This sole closes the left foot of a shuffling toy robot from below and carries its running gear; 100,000 are made a year. All heights are below the ankle axis: the foot's upper ends at 23.5 mm, the floor is at 31.1, and two rollers, 14 mm wide and 12.8 across, turn on 2 × 20 mm steel axles at 24.7, one 27 mm ahead of the ankle and one 23 behind, while ribs in the upper keep the axles from lifting. A pawl for the front roller pivots 17.5 mm ahead at 19.7, on 2 mm trunnions between 2.3 and 8.7 mm outward of the leg's middle, and ribs of the upper that end at 18.45 keep it down; the upper has two pegs of 2.4 mm (13.6 outward and 9 behind the ankle; 15 inward and 22 ahead) and two screw bosses (in the middle, 41 ahead; 14.6 inward and 11 behind), the whole toy's 5 N may rest on this foot, and the other foot slides past with its middle 49 mm away.

Everything that turns in the foot should drop in from above before the upper goes on, so the sole is an open tray with upright cradles. I mould it in ABS, drawn straight up and down without side cores.

Each axle lies in round-bottomed slots 2.06 mm wide, in walls on both sides of the roller. The slots end 0.1 mm beyond the axle, which keeps it in endways. The pawl's trunnions lie the same way in two taller posts, in slots of 2.2 mm so that it falls by its own weight.

The floor is 2.4 mm thick, with an opening for each roller. Its underside is 1.6 mm above the ground with the axles at their drawn height; the toy's weight lifts them 0.2 mm against the upper's ribs, which leaves 1.4, so only the rollers touch. Two screws come from below, where they don't show, with their heads sunk in wells. The upper's two pegs enter sockets with 0.06 mm of play, but their distance of 42 mm scatters by 0.14, so with two round sockets some soles would bind by up to 0.08 mm. Only the outward socket is round, therefore, and locates the upper; the inward one is a slot, 0.2 mm longer each way along the line to the first, and sets the angle. The tray is 88 mm long and reaches 22.8 mm inward, which leaves 3.4 mm between the feet.

The part in FreeCAD (millimetres):

```python
"""Left sole. The finished part has its origin on the ankle axis, with the front at -y and outward at +x; the heights in the constants count up from 31 mm below that axis."""

import FreeCAD as App
import Part
from FreeCAD import Vector
from math import radians, tan

ANKLE_Z = 31
DRAFT = 0.6
SCREW_HOLE = 2.6
SCREW_WELL = 5
SCREW_SEAT = 1.8  # floor under a screw's head
WELL_BOSS_D = 7.4
PEG_D = 2.4
PEG_PLAY = 0.06  # of a peg in a round socket, on the diameter
PEG_FLOAT = 0.2  # each way, in slotted and wide sockets: the distance between two pegs scatters by 0.14


def rect(u0, u1, v0, v1, r=0):
    u0, u1 = sorted((u0, u1))
    return [(u0, v0, r), (u1, v0, r), (u1, v1, r), (u0, v1, r)]


def contour(points, level, inset=0):
    """The wire of a convex, counterclockwise outline of corners (u, v, radius)."""
    corners, stops = [Vector(u, v, level) for u, v, _ in points], []
    for k, c in enumerate(corners):
        r = points[k][2]
        a = (c - corners[k - 1]).normalize()
        b = (corners[(k + 1) % len(corners)] - c).normalize()
        inward = Vector(-a.y - b.y, a.x + b.x, 0) * (1 / (1 + a.dot(b)))
        if r:
            centre = c + inward * r
            stops.append([centre + Vector(a.y, -a.x, 0) * (r - inset),
                          centre - Vector(inward).normalize() * (r - inset),
                          centre + Vector(b.y, -b.x, 0) * (r - inset)])
        else:
            stops.append([c + inward * inset])
    edges = []
    for here, there in zip(stops, [*stops[1:], stops[0]]):
        if len(here) == 3:
            edges.append(Part.Arc(*here).toShape())
        edges.append(Part.LineSegment(here[-1], there[0]).toShape())
    return Part.Wire(edges)


def stack(points, steps):
    """An outline carried through steps of (level, inset)."""
    return Part.makeLoft([contour(points, level, inset) for level, inset in steps], True, True)


def pad(points, start, end, draft=DRAFT, inset=0):
    """An outline extruded from start to end; it narrows by the draft, or widens if that is negative."""
    return stack(points, [(start, inset), (end, inset + abs(end - start) * tan(radians(draft)))])


def slot(points, x0, x1):
    """An outline of corners (y, z, radius), extruded along x."""
    solid = Part.Face(contour(points, x0)).extrude(Vector(0, 0, x1 - x0))
    return solid.rotated(Vector(0, 0, 0), Vector(1, 1, 1), 120)


def post(at, d, start, end, draft=DRAFT):
    """A round post from start down to end."""
    height = start - end
    return Part.makeCone(d / 2, d / 2 - height * tan(radians(draft)), height, Vector(*at, start), Vector(0, 0, -1))


def sockets(pegs, d, start, end):
    """Holes for two pegs: the first is round and locates, the second is slotted toward it and sets the angle."""
    r = (d + PEG_PLAY) / 2
    first, second = [Vector(x, y, end) for x, y in pegs]
    along = (second - first).normalize()
    side = Vector(-along.y, along.x, 0) * r
    p, q = second + along * PEG_FLOAT, second - along * PEG_FLOAT
    outline = Part.Wire([
        Part.Arc(p - side, p + along * r, p + side).toShape(),
        Part.LineSegment(p + side, q + side).toShape(),
        Part.Arc(q + side, q - along * r, q - side).toShape(),
        Part.LineSegment(q - side, p - side).toShape(),
    ])
    return [Part.makeCylinder(r, start - end, first), Part.Face(outline).extrude(Vector(0, 0, start - end))]


LEFT = 1
HEEL_Y = 34
SOLE = [(-19.5, -54, 9), (19.8, -54, 7), (20.4, -20, 60), (19, HEEL_Y, 16), (-22.8, HEEL_Y, 17), (-22.8, -28, 60)]
SOLE_Z = (1.5, 7.5)
SOLE_FLOOR = 2.4
FOOT_LUGS = [(20, -43), (20.2, -33), (19.2, 9), (18.4, 18)]
FOOT_SCREWS = [(0, -41), (-14.6, 11)]
FOOT_PEGS = [(13.6, 9), (-15, -22)]
ROLLERS_Y = (-27, 23)
AXLE_Z = 6.3
ROLLER_W = 7
RATCHET_X = (4, ROLLER_W)
PAWL_L = 9.5
PAWL_AT = (ROLLERS_Y[0] + PAWL_L, AXLE_Z + 5)


def cradles(hand):
    """Outlines of the walls that carry the axles, and of those that carry the pawl, which both feet have on their left."""
    axles = [rect(s * (ROLLER_W + 0.3), s * (ROLLER_W + 2.3), y - 2.8, y + 2.8) for y in ROLLERS_Y for s in (1, -1)]
    pawl = [rect(hand * x, hand * (x + 1.5), PAWL_AT[0] - 2.5, PAWL_AT[0] + 2.5) for x in (RATCHET_X[0] - 1.5, RATCHET_X[1])]
    return axles, pawl


low, top = SOLE_Z
axles, pawl = cradles(LEFT)
pawl_y, pawl_z = PAWL_AT

# Outside, up to the parting level, with the pawl's posts on top
outside = stack(SOLE, [(top + 0.4, 0), (low + 1, 0.15), (low, 1)])
outside = outside.multiFuse([pad(rect(x - 2.6, x + 3.4, y - 3.2, y + 3.2, 1.2), top + 0.4, low + 0.8) for x, y in FOOT_LUGS])
outside = outside.common(Part.makeBox(100, 100, top, Vector(-50, -60, 0)))
outside = outside.multiFuse([pad(points, top, pawl_z + 1.15, inset=0.02) for points in pawl]).removeSplitter()

# Room inside, around the walls and bosses
room = pad(SOLE, top + 0.4, low + SOLE_FLOOR, inset=2.3)
room = room.multiFuse([pad(rect(-ROLLER_W - 0.25, ROLLER_W + 0.25, y - 6.3, y + 6.3), low + 3, low - 1) for y in ROLLERS_Y])
walls = [pad(points, top + 0.5, 0, -DRAFT) for points in axles + pawl]
walls += [pad(rect(s * (ROLLER_W + 2), s * (ROLLER_W + 4.3), y - 2.3, y + 2.3), top + 0.5, 0, -DRAFT) for y in ROLLERS_Y for s in (1, -1)]
bosses = [post(p, WELL_BOSS_D, top + 0.5, 0, -DRAFT) for p in FOOT_SCREWS]
bosses += [post(p, PEG_D + 2.2, top + 0.5, 0, -DRAFT) for p in FOOT_PEGS]
room = room.cut(walls + bosses)

# Holes for the axles, the pawl, the screws and the pegs
holes = [slot(rect(y - 1.03, y + 1.03, AXLE_Z - 1.03, top + 3, 1), -ROLLER_W - 3.1, ROLLER_W + 3.1) for y in ROLLERS_Y]
holes.append(slot(rect(pawl_y - 1.1, pawl_y + 1.1, pawl_z - 1.1, pawl_z + 4, 1.05), 0, 12))
holes += [post(p, SCREW_HOLE, top + 1, top - SCREW_SEAT - 0.5) for p in FOOT_SCREWS]
holes += [post(p, SCREW_WELL, top - SCREW_SEAT, 0, -DRAFT) for p in FOOT_SCREWS]
holes += sockets(FOOT_PEGS, PEG_D, top, low + SOLE_FLOOR)

result = outside.cut([room] + holes).removeSplitter().translated(Vector(0, 0, -ANKLE_Z))
Part.show(result)
```
